- Keeps coolant mist and dust out of the joint between a motor's rear bracket and its encoder cover (IP54).
- Positions are radial, from the shaft axis.
- Bracket: flat round recess, 91 mm across and 0.8 mm deep. Metal faces meet outside it and take the screws' load.
- Cover: its rim presses from 86 mm diameter outward, and its four screw bosses, 9 mm wide, press inward to 67 mm. Their cored screw holes are 5.5 mm wide at this face.
- Four M4 screws pass through on a 76 mm circle at 45°.
- The encoder's spring plate and washers fill 67 mm diameter on the same floor; they must stay free.
- The joint is opened whenever the encoder is changed.
- 3,000 a year.

Nitrile withstands coolant and oil, and a flat ring can be cut from sheet on a simple die. The sheet is 1 mm thick. In a recess 0.8 mm deep it is squeezed by 20%, and the metal faces stop the screws from squeezing it further.

The outside is 90 mm, which drops into the 91 mm recess with 0.5 mm all round. Between the screws the cover's rim presses a band about 2 mm wide. The bore is 68 mm. It clears the spring plate by 0.5 mm and still leaves 1.75 mm of rubber inside each 4.5 mm screw hole, so the holes are closed rings. The bosses, whose own holes are 5.5 mm wide, press the inner 1.25 mm of that rubber too, and water that follows a screw stays out of the encoder's room. The recess keeps the gasket in place while the cover is fitted.

The model, in OpenSCAD:

```openscad
// Cover gasket.

$fn = 96;

clear_m4 = 4.5;  // ISO 273 medium
gasket_t = 1;
cover_pcd = 76;
cover_gasket_d = 90;
cover_gasket_bore_d = 68;

linear_extrude(gasket_t)
    difference() {
        circle(d = cover_gasket_d, $fn = 180);
        circle(d = cover_gasket_bore_d, $fn = 180);
        for (a = [45 : 90 : 315])
            rotate(a)
                translate([cover_pcd / 2, 0])
                    circle(d = clear_m4);
    }
```
